- Hollow shaft that joins an electric motor to the nut of a ball screw, in the ankle drive of an artificial leg.
- Datum: front face of the thrust bearings; lengths run backward.
- Thrust bearings: two, 25 mm bore, from 0 to 18.
- Ball nut, entering from the front: flange 29 mm across ahead of the datum, body 21 mm across to 27, then an M18 × 1 nose to 36.
- Motor rotor: 22 mm bore, bonded on, from 29.5 to 53.5.
- Tail bearing: 17 mm bore, from 75 to 80.
- Round sensor magnet, 14 × 2.5 mm, at the rear end, which lies at 83.
- The 12 mm screw slides inside, back to 79. The nut is sealed, so trapped air must escape.
- Loads: 3.1 kN pull toward the front, 1.1 N m, up to 7,000 rpm.
- 150 a year.

All the seats must run true at 7,000 rpm, so this is a turned part. 7075-T6 keeps the rotor light.

The nut also clamps the bearings. The shaft begins 0.2 mm behind the datum, so the nut's flange presses on the inner ring and not on the shaft. Screwing in the M18 nose draws both bearings against a 29 mm shoulder, from 18 to 20. The thread needs thread locker, since the motor's torque passes through it both ways and one of them unscrews the nut. Under the 3.1 kN pull the force runs from that thread through the shoulder into the bearings.

Round the nut's body the wall is 2 mm, all that a 21 mm nut leaves inside a 25 mm bearing. Behind the nut the bore is 13 mm, 0.5 mm clear of the screw all round.

The rotor's seat is 21.96 mm, to leave room for adhesive, and 17.5 mm long. Behind it the shaft necks down to 19.6 mm. A 3 mm cross hole there lets out the air that the screw displaces. The magnet closes the rear end in its own recess.

CAD program (build123d, mm):

```python
"""Rotor shaft. z runs backward along its axis, and the brief's datum, the thrust bearings' front face, lies at z = -46."""

import math
from build123d import *

LEAD_IN = 0.4
BOND = 0.04  # play on the diameter of a bonded seat
SEAT_FIT = 0.005  # k5 and M6: a bearing's ring is this much tight
MAGNET_H = 2.5
FRONT_BEARING = (12, 21, 5)
REAR_BEARING = (8, 16, 5)
THRUST_BEARING, THRUST_Z = (25, 42, 9), -46  # two 7905 angular contact bearings, back to back
ANKLE_MOTOR = dict(od=43, stack=22, winding=4, gap_d=31, bore=22)
ANKLE_STACK_Z, TAIL_BEARING, TAIL_BEARING_Z = -15.5, (17, 26, 5), 29
NUT_D, NUT_FLANGE, NUT_L, NUT_THREAD, NUT_NOSE = 21, (29, 3), 27, 18, 9  # ten circuits of balls lie in flange and body; the nose is plain inside
ROTOR_END, ROTOR_BORE, ROTOR_MAGNET_D, ROTOR_NECK_R = 37, 13, 14, 9.8
VENT_D, VENT_Z = 3, 22  # the air that the screw displaces behind its sealed nut passes into the drive's housing


def at(x, y, z, out=(0, 0, 1)):
    """A place on a face, looking out of it: holes go in and screws stand there."""
    return Location(Plane((x, y, z), z_dir=out))


def rounded(corners, plane=Plane.XY):
    """A polygon through (x, y, corner radius)."""
    with BuildSketch(plane) as sketch:
        Polygon(*(c[:2] for c in corners), align=None)
        for x, y, r in corners:
            if r:
                fillet(sketch.vertices().sort_by_distance((x, y, 0))[0], r)
    return sketch.sketch


def chamfered(section):
    """A turned section (radius, z) with the corners cut that carry a third number."""
    points = []
    for before, (r, z, *cut), after in zip(section[-1:] + section[:-1], section, section[1:] + section[:1]):
        for other in (before, after) if cut else ():
            share = cut[0] / math.hypot(other[0] - r, other[1] - z)
            points.append((r + (other[0] - r) * share, z + (other[1] - z) * share))
        points += [] if cut else [(r, z)]
    return points


def lathe(section):
    return rounded([(r, z, 0) for r, z in chamfered(section)], Plane.XZ)


def hole(d, depth):
    Cylinder(d / 2, depth, align=(Align.CENTER, Align.CENTER, Align.MAX), mode=Mode.SUBTRACT)


X = Vector(1, 0, 0)
FRONT_SEAT_R, REAR_SEAT_R, TAIL_SEAT_R = ((bearing[0] + SEAT_FIT) / 2 for bearing in (FRONT_BEARING, REAR_BEARING, TAIL_BEARING))
THRUST_END = THRUST_Z + 2 * THRUST_BEARING[2]
NUT_STEP, ANKLE_ROTOR_Z = THRUST_Z + NUT_L + 0.5, ANKLE_STACK_Z - 1
ROTOR_SHAFT_SECTION = [
    (NUT_D / 2 + 0.01, THRUST_Z + 0.2, 0.3), (THRUST_BEARING[0] / 2, THRUST_Z + 0.2, LEAD_IN), (THRUST_BEARING[0] / 2, THRUST_END), (NUT_FLANGE[0] / 2, THRUST_END), (NUT_FLANGE[0] / 2, THRUST_END + 2),
    (12.5, THRUST_END + 2), (12.5, ANKLE_ROTOR_Z), (ANKLE_MOTOR["bore"] / 2 - BOND / 2, ANKLE_ROTOR_Z), (ANKLE_MOTOR["bore"] / 2 - BOND / 2, 1, 0.5), (ROTOR_NECK_R, 1), (ROTOR_NECK_R, TAIL_BEARING_Z),
    (TAIL_SEAT_R, TAIL_BEARING_Z), (TAIL_SEAT_R, ROTOR_END, LEAD_IN), (ROTOR_MAGNET_D / 2 + BOND / 2, ROTOR_END), (ROTOR_MAGNET_D / 2 + BOND / 2, ROTOR_END - MAGNET_H),
    (ROTOR_BORE / 2, ROTOR_END - MAGNET_H), (ROTOR_BORE / 2, NUT_STEP + NUT_NOSE + 2), (NUT_THREAD / 2 + 0.2, NUT_STEP + NUT_NOSE + 2), (NUT_THREAD / 2 + 0.2, NUT_STEP + NUT_NOSE),
    (NUT_THREAD / 2, NUT_STEP + NUT_NOSE), (NUT_THREAD / 2, NUT_STEP), (NUT_D / 2 + 0.01, NUT_STEP)]
VENT = at(ROTOR_NECK_R, 0, VENT_Z, X)

with BuildPart() as shaft:
    revolve(lathe(ROTOR_SHAFT_SECTION), Axis.Z)
    with Locations(VENT):
        hole(VENT_D, 2 * ROTOR_NECK_R)

result = shaft.part
```
